We need a plain guide for a piston rod that slides 38 mm up and down at up to 100 mm/s, ten hours a day, without oil.

The rod is 34.9 mm in diameter, aluminium. The housing's seat is 39 mm in diameter and 28 mm deep, entered from above through a 50 mm bore. At its lower end is a groove, 40.4 mm in diameter and 2.2 mm high, for holding the guide. Once the guide is in, a rubber bumper ring, 3 mm thick with a 36.5 mm hole, is glued to the floor of the 50 mm bore, right above the seat. Somebody shoving the machine puts 250 N sideways on the ball joint in the rod's end. With the rod fully out, that joint's centre is 69 mm below the guide's middle, and the rod's upper guide is only 22 mm above it. A worn guide should come out without a press. Yearly number: 800.

Leverage decides the load: 250 N at the ball joint becomes 250 x (69 + 22) / 22 = 1,034 N on this guide. Spread over 35 x 28 mm that is 1.1 MPa, which acetal bears easily. It also runs dry. The pressure will be higher at the edges and the aluminium rod has no hard coating, so wear needs a running test.

The sleeve is turned from acetal tube: 39 mm outside, 35 mm bore, 28 mm long. That leaves 0.1 mm of play on the rod, and the wall is 2 mm.

A barb of 40.2 mm at the lower end snaps into the groove. To pass the 39 mm seat, the sleeve's circumference must shrink by 1.2π = 3.8 mm, so I cut a 4 mm slit along its full length. The barb's lower edge is tapered to start it into the seat. To change a worn sleeve, take out the rod and peel off the bumper, which covers the sleeve's rim by 1.25 mm. The sleeve lies flush in its seat, out of the fingers' grip, so draw one edge of the slit inward with a long hooked pick; it then lifts out without a press. Glue in a new bumper after the new sleeve. Small chamfers at both ends of the bore lead the rod in.

CAD program (CadQuery, mm):

```python
"""Guide sleeve."""

import cadquery as cq

PILOT = 50
ROD_D = 35
SLEEVE_D = 39
SLEEVE_H = 28
BARB = 0.6
BARB_H = 2
SLIT = 4
SLEEVE_SKIN = [(SLEEVE_D - 0.6, SLEEVE_H), (SLEEVE_D, SLEEVE_H - 0.3), (SLEEVE_D, BARB_H), (SLEEVE_D + 2 * BARB, BARB_H), (SLEEVE_D + 2 * BARB, BARB), (SLEEVE_D, 0)]


def turned(contour):
    """A contour of diameters and heights, revolved about Z."""
    return (
        cq.Workplane("XZ")
        .polyline([(d / 2, z) for d, z in contour])
        .close()
        .revolve(360, (0, 0, 0), (0, 1, 0))
    )


def bush_bore(d, height, edge=0.3):
    return [(d + 2 * edge, 0), (d, edge), (d, height - edge), (d + 2 * edge, height)]


skin = SLEEVE_SKIN
d = ROD_D

slit = cq.Workplane("XY").box(SLIT, PILOT, 2 * PILOT).translate((0, -PILOT / 2, 0))
bush = turned(skin + bush_bore(d, skin[0][1])).cut(slit)

result = bush
```
